Inside a robot's forearm, each of two small motors drives a pinion shaft through a spur pair. Needed: the driven wheel. Distances count along the shaft from the tail bearing's inner ring.

- Motor pinion: module 0.8, 20 teeth, axis 20 mm away, teeth from 7 to 17 mm.
- Shaft: 10 mm across, ending at 16 mm, with a 3 × 3 mm parallel key, and an end washer 20 mm across.
- The wheel also holds the bearing's inner ring in place. That ring's shoulder is 13.8 mm across; the outer ring must stay free.
- Peak torque about 1.3 N m either way, up to 3,300 rpm, in grease.
- Room: a bore of 29 mm.
- Teeth can't be ground after hardening.
- 600 a year, two in each robot.

A 20 mm centre distance less the pinion's 8 mm leaves a pitch radius of 12 mm: 30 teeth of module 0.8, 25.6 mm over the tips. The peak torque puts 1.3 / 0.012 = 108 N on a tooth. An 8 mm face in case-hardened 16MnCr5 takes that at roughly 50 MPa, and the wider pinion covers it by 1 mm on each side.

The wheel is turned, broached, hobbed and hardened, and its bore is ground last, so that it is true on the shaft.

Behind the teeth a 20 mm hub gives room for an M4 set screw opposite the keyway. The key carries the torque, and the screw takes up the play on the shaft. The hub's last millimetre is stepped down to 12.5 mm, so it presses on the inner ring alone, with a face 0.65 mm wide. The step's radius is 6.25 mm and the keyway reaches 6.4 mm from the axis, so the keyway opens right through it. A 13 mm step would leave a skin at most 0.1 mm thick over the keyway, free at both sides, which could break off into the gears. At 16 mm overall the wheel ends level with the shaft, under the end washer.

The model, in build123d:

```python
"""Wrist wheel, about z. The bearing's inner ring begins at z = 474, and the brief's distances count from there toward -z."""

import math
from typing import NamedTuple
from build123d import *

MIDDLE = (0, 0)
PITCH = {3: 0.5, 4: 0.7, 5: 0.8, 6: 1, 8: 1.25, 10: 1.5, 12: 1.75, 14: 1.5, 16: 2, 20: 1.5, 36: 1.5}  # M14, M20 and M36 are fine threads
TAP_DRILL = {3: 2.5, 4: 3.3, 5: 4.2, 6: 5, 8: 6.8, 10: 8.5, 12: 10.2, 14: 12.5, 16: 14, 20: 18.5, 36: 34.5}
CLEARANCE = {3: 3.4, 4: 4.5, 5: 5.5, 6: 6.6, 8: 9, 10: 11, 12: 13.5, 16: 18}
COUNTERBORE = {3: 6.5, 4: 8, 5: 10, 6: 11, 8: 15, 10: 18, 12: 20, 16: 33}
BUSH = {4: (5.5, 8, 1.5, 12), 6: (8, 18, 2, 8), 8: (10, 16, 2, 9)}  # insulating bush: hole, counterbore, collar, shank length


def sign(axis):
    return -1 if axis[0] == "-" else 1


def opposite(axis):
    return ("+" if sign(axis) < 0 else "-") + axis[-1]


def spot(axis, level, at=MIDDLE):
    u, v = at[:2]
    return Vector({"x": (level, u, v), "y": (u, level, v), "z": (u, v, level)}[axis[-1]])


def way(axis):
    return spot(axis, sign(axis))


def seat(axis, level=0, at=MIDDLE, spin=0):
    """The place of a piece whose own z points along the axis."""
    return Plane(spot(axis, level, at), spot(axis, 0, (1, 0)), way(axis)).location * Rot(0, 0, spin)


def polar(radius, angle, centre=MIDDLE):
    return (centre[0] + radius * math.cos(math.radians(angle)), centre[1] + radius * math.sin(math.radians(angle)))


def heading(a, b):
    return math.degrees(math.atan2(b[1] - a[1], b[0] - a[0]))


def rect(u0, u1, v0, v1):
    return [(u0, v0), (u1, v0), (u1, v1), (u0, v1)]


def square(side, centre=MIDDLE, high=None):
    w, h = side / 2, (high or side) / 2
    return rect(centre[0] - w, centre[0] + w, centre[1] - h, centre[1] + h)


def corners(points, radius=0):
    """Each corner as its point, or as start, middle and end of its arc. A third number is that corner's own radius."""
    found = []
    for before, p, after in zip([points[-1], *points], points, [*points[1:], points[0]]):
        r = p[2] if len(p) > 2 else radius
        back, on = heading(p, before), heading(p, after)
        half = ((on - back + 180) % 360 - 180) / 2
        leg, deep = r / math.tan(math.radians(abs(half))), r / math.sin(math.radians(abs(half))) - r
        found.append([polar(leg, back, p), polar(deep, back + half, p), polar(leg, on, p)] if r else [p[:2]])
    return found


def outline(axis, level, points, radius=0):
    """A sketch across the axis: a polygon with rounded corners."""
    bends = [[spot(axis, level, p) for p in corner] for corner in corners(points, radius)]
    edges = []
    for corner, following in zip(bends, [*bends[1:], bends[0]]):
        if len(corner) == 3:
            edges.append(Edge.make_three_point_arc(*corner))
        if (following[0] - corner[-1]).length > 1e-6:
            edges.append(Edge.make_line(corner[-1], following[0]))
    return Face(Wire(edges))


def prism(axis, start, end, points, radius=0, mode=Mode.ADD):
    extrude(outline(axis, min(start, end), points, radius), abs(end - start), dir=spot(axis, 1), mode=mode)


def revolved(axis, section, at=MIDDLE, radius=0, mode=Mode.ADD):
    """Section: (radius, level) points."""
    along = "+" + axis[-1]
    revolve(seat(along, 0, at) * outline("y", 0, section, radius), Axis(spot(along, 0, at), way(along)), mode=mode)


def rod(axis, start, end, d, at=MIDDLE):
    return Solid.make_cylinder(d / 2, abs(end - start), Plane(seat("+" + axis[-1], min(start, end), at)))


class Cut(NamedTuple):
    """A machined feature. The tool comes from the side that axis names, and cuts from level top to level floor.

    face, pocket, slot (a fit): at is an outline, d its corner radius. bore (a fit), recess, back (a face cut from behind, through a bore),
    sink, drill, ream, tap (blind), thread (through): at lists centres, d is the diameter, cored that of the hole already there.
    spigot: all between the diameters d and cored goes.
    """
    kind: str
    axis: str
    top: float
    floor: float
    at: list
    d: float = 8
    cored: float = 0
    lead: float = 0

    def solids(self):
        down = -sign(self.axis)
        if self.kind in ("face", "pocket", "slot"):
            return [Solid.extrude(outline(self.axis, self.floor, self.at, self.d), spot(self.axis, self.top - self.floor))]
        if self.kind == "spigot":
            return [rod(self.axis, self.top, self.floor, self.cored, p) - rod(self.axis, self.top, self.floor, self.d, p) for p in self.at]
        found = [rod(self.axis, self.top, self.floor, self.d, p) for p in self.at]
        if self.kind == "tap":
            found += [rod(self.axis, self.floor, self.floor + down * 2 * PITCH[self.d], TAP_DRILL[self.d], p) for p in self.at]
        if self.lead:
            found += [Solid.make_cone(self.d / 2 + self.lead, self.d / 2 - 0.5, self.lead + 0.5, Plane(seat(opposite(self.axis), self.top, p))) for p in self.at]
        return found


def machine(cuts):
    for cut in cuts:
        add(cut.solids(), mode=Mode.SUBTRACT, clean=False)


class Bolts(NamedTuple):
    """A set of screws. Their heads look along axis and bear at level head; the threads in the other piece begin at level joint."""
    d: int
    length: int
    axis: str
    head: float
    joint: float
    at: list
    standard: str = "ISO4762"

    def clear(self, top=None, floor=None):
        return Cut("drill", self.axis, self.head if top is None else top, self.joint if floor is None else floor, self.at, CLEARANCE[self.d])

    def clear_from_behind(self):
        return Cut("drill", opposite(self.axis), self.joint, self.head, self.at, CLEARANCE[self.d])

    def sunk(self, top):
        return Cut("sink", self.axis, top, self.head, self.at, COUNTERBORE[self.d])

    def washered(self, top):
        """The counterbore for screws with washers under their heads."""
        _, across, thick = WASHER[self.d]
        return Cut("sink", self.axis, top, self.head - sign(self.axis) * thick, self.at, across + 0.5)

    def bushed(self, top, floor):
        """The counterbore and the hole for screws that insulating bushes keep off the metal."""
        hole, counterbore, collar, _ = BUSH[self.d]
        under = self.head - sign(self.axis) * collar
        return [Cut("sink", self.axis, top, under, self.at, counterbore), Cut("drill", self.axis, top, floor, self.at, hole)]

    def tapped(self):
        return Cut("tap", self.axis, self.joint, self.head - sign(self.axis) * (self.length + 2 * PITCH[self.d]), self.at, self.d)

    def tapped_through(self, floor):
        return Cut("thread", self.axis, self.joint, floor, self.at, self.d)

    def places(self):
        return [seat(self.axis, self.head, p) for p in self.at]

    def along(self, axis, level=0, centre=MIDDLE):
        """The same screws, given about z, as the link sees them when their piece stands at seat(axis, level, centre)."""
        hand = 1 if axis in ("+x", "-y", "+z") else -1
        return self._replace(axis=axis if self.axis == "+z" else opposite(axis), head=level + sign(axis) * self.head, joint=level + sign(axis) * self.joint,
                             at=[(centre[0] + u, centre[1] + hand * v) for u, v in self.at])


class Turned(NamedTuple):
    """A lathe piece about z. Steps: (diameter, from, to), or (diameter, from, to, end diameter) for a taper."""
    outside: list
    inside: list = ()
    chamfer: float = 0.5
    bell: float = 0  # radius of the bore's first mouth

    def side(self, steps, outward):
        """The (radius, z) points of the outside (1) or the inside (-1), with every free corner chamfered."""
        points = []
        for k, (d, start, end, *taper) in enumerate(steps):
            r0, r1 = d / 2, (taper[0] if taper else d) / 2
            before = (*steps[k - 1], steps[k - 1][0])[3] / 2 if k else r0 - 9 * outward * (start == self.start)
            after = steps[k + 1][0] / 2 if k + 1 < len(steps) else r1 - 9 * outward * (end == self.end)
            c0, c1 = (0 if taper or rise * outward < 2.4 * self.chamfer else self.chamfer for rise in (r0 - before, r1 - after))
            if self.bell and outward < 0 and not k:
                c0 = self.bell
            points += [(r0 - outward * c0, start), (r0, start + c0), (r1, end - c1), (r1 - outward * c1, end)]
        return [p for k, p in enumerate(points) if not k or math.dist(p, points[k - 1]) > 1e-6]

    def section(self):
        bore = self.side(self.inside, -1)
        if self.bell:
            bore[:2] = [(bore[1][0], self.start, self.bell)]
        closed_start = [] if bore and bore[0][1] == self.start else [(0, self.start), *[(0, z) for _, z in bore[:1]]]
        closed_end = [] if bore and bore[-1][1] == self.end else [*[(0, z) for _, z in bore[-1:]], (0, self.end)]
        return self.side(self.outside, 1) + (closed_start + bore + closed_end)[::-1]

    @property
    def start(self):
        return self.outside[0][1]

    @property
    def end(self):
        return self.outside[-1][2]


def tooth_angle(module, teeth, radius, shift, backlash):
    """Half the angle that a 20 degree involute tooth takes up at a radius, in radians."""
    pressure, pitch_r = math.radians(20), module * teeth / 2
    roll = math.acos(min(pitch_r * math.cos(pressure) / radius, 1))
    thick = module * (math.pi / 2 + 2 * shift * math.tan(pressure)) - backlash
    return thick / 2 / pitch_r + math.tan(pressure) - pressure - math.tan(roll) + roll


class Spur(NamedTuple):
    """Involute teeth about z from start to end, with a tooth on +x."""
    module: float
    teeth: int
    start: float
    end: float
    shift: float = 0
    backlash: float = 0.05

    @property
    def radius(self):
        return self.module * self.teeth / 2

    @property
    def tip(self):
        return self.module * (self.teeth + 2 + 2 * self.shift)

    def meshed(self, other, spin, toward):
        """The spin at which this gear meshes with another, which stands at spin and sees this one at the angle toward."""
        return toward + 180 + 180 / self.teeth - (spin - toward) * other.teeth / self.teeth


def hob(gear):
    root, top, step = gear.tip / 2 - 2.25 * gear.module, gear.tip / 2, 360 / gear.teeth
    foot = max(root + 0.3 * gear.module, gear.radius * math.cos(math.radians(20)))
    flank = [(r, math.degrees(tooth_angle(gear.module, gear.teeth, r, gear.shift, gear.backlash))) for r in (foot, (foot + top) / 2, top)]
    flank = [(root, step / 2 - (0.54 + 1.4 / gear.teeth) * (step / 2 - flank[0][1])), *flank]
    edges = []
    for k in range(gear.teeth):
        up, down, on = ([spot("z", gear.start, polar(r, (k + n) * step + side * angle)) for r, angle in flank] for n, side in ((0, -1), (0, 1), (1, -1)))
        edges += [Edge.make_line(*up[:2]), Edge.make_three_point_arc(*up[1:]), Edge.make_line(up[3], down[3]),
                  Edge.make_three_point_arc(*down[:0:-1]), Edge.make_line(down[1], down[0]), Edge.make_line(down[0], on[0])]
    rim = Face(Wire.make_circle(top + 1, Plane.XY.offset(gear.start)), [Wire(edges)])
    extrude(rim, gear.end - gear.start, dir=(0, 0, 1), mode=Mode.SUBTRACT, clean=False)


class Keyway(NamedTuple):
    """A DIN 6885 keyway on +x, through a bore about z."""
    width: float
    reach: float
    end: float = None  # if it is blind

    def slot(self, shaft, middle, length):
        """The key's seat in a shaft of that diameter."""
        return Cut("pocket", "+x", shaft / 2, self.reach - 0.3 - self.width, square(self.width, (0, middle), length), self.width / 2)


WASHER = {6: (6.4, 12, 1.6), 8: (8.4, 16, 1.6), 10: (10.5, 20, 2), 12: (13, 24, 2.5), 16: (17, 30, 3)}  # ISO 7089
WRIST_WHEEL_TEETH = Spur(0.8, 30, 458, 466)
BLOCK_X = 474
WRIST_WHEEL = Turned([(WRIST_WHEEL_TEETH.tip, 458, 466), (20, 466, 473), (12.5, 473, BLOCK_X)], [(10, 458, BLOCK_X)], 0.3)  # the keyway opens through the last step
WRIST_WHEEL_SCREW = Bolts(4, 5, "-x", -10, -10, [(0, 469.5)], "ISO4026")
WRIST_KEY = Keyway(3, 6.4)
WRIST_WHEEL_CUTS = [WRIST_WHEEL_SCREW.tapped_through(-4)]
shape = WRIST_WHEEL
cuts = WRIST_WHEEL_CUTS
gear = WRIST_WHEEL_TEETH
keyway = WRIST_KEY

with BuildPart() as piece:
    revolved("z", shape.section())
    if keyway:
        prism("z", shape.start, keyway.end or shape.end, rect(0, keyway.reach, -keyway.width / 2, keyway.width / 2), mode=Mode.SUBTRACT)
    machine(cuts)
    if gear:
        hob(gear)

result = piece.part
```
